At the top of a forklift mast's moving middle stage, two solid steel blocks are welded to the rails. This part joins them, so that the stage doesn't lean sideways when a load is reached out.

- The blocks' facing sides are 640 apart. Each is 100 deep fore and aft and 170 high.
- A thick plate is bolted across the blocks' machined tops and must touch nothing else: stay at least 5 below them.
- An 8 mm bracing plate is welded to this part's front, in a plane 75 ahead of the blocks' rear faces. The brace's upper edge is 88 below the block tops, and it needs at least 60 mm of overlap.
- Load: about 4 kN·m of bending at each end in the mast's plane, with some twist.
- It rises with the stage, so keep it light.
- 120 a year.

Bending and twist together, with little weight, call for a closed section. I use S355 hollow section, 75 x 150 with a 6 mm wall, sawn to 640.

The 75 mm depth runs from the blocks' rear faces to the brace's plane, so the brace lies flat against it. Standing 150 high, the section, with its rounded corners, has a modulus of about 91,000 mm³, and 4 kN·m gives 44 MPa. It weighs about 12 kg; a solid bar of the same outline would weigh 56 kg.

Set 10 mm below the block tops, it stays clear of the bolted plate and overlaps the brace by about 71 mm. Welding closes both ends, so a 6 mm vent is drilled in the middle of the lower wall to let hot air out.

The part in FreeCAD (millimetres):

```python
"""Head tie. x = 0 is the plane of the blocks' rear faces; z = 0 is the tie's underside, 160 below the block tops."""

import FreeCAD as App
import Part
from FreeCAD import Vector

VENT_D = 6  # in a hollow section that is welded shut
STEP, OUTER_Y = 50, 505
MIDDLE_Y = OUTER_Y - STEP  # middle of the rail
TIE_H = 150
MIDDLE_TIE_D = 75
MIDDLE_TIE_WALL = 6
MIDDLE_LEG_EDGE = MIDDLE_Y + 5
HEAD_BLOCK_W = 140


def rounded_bar(inset, half, radius):
    """A bar along y, inset from the tie's outside, with its four long edges rounded."""
    bar = Part.makeBox(MIDDLE_TIE_D - 2 * inset, 2 * half, TIE_H - 2 * inset, Vector(inset, -half, inset))
    return bar.makeFillet(radius, [e for e in bar.Edges if e.BoundBox.YLength > half])


half = MIDDLE_LEG_EDGE - HEAD_BLOCK_W

outside = rounded_bar(0, half, 2 * MIDDLE_TIE_WALL)
inside = rounded_bar(MIDDLE_TIE_WALL, half, MIDDLE_TIE_WALL)
vent = Part.makeCylinder(VENT_D / 2, MIDDLE_TIE_WALL, Vector(MIDDLE_TIE_D / 2, 0, 0))
tie = outside.cut(inside).cut(vent)

result = tie
Part.show(result)
```
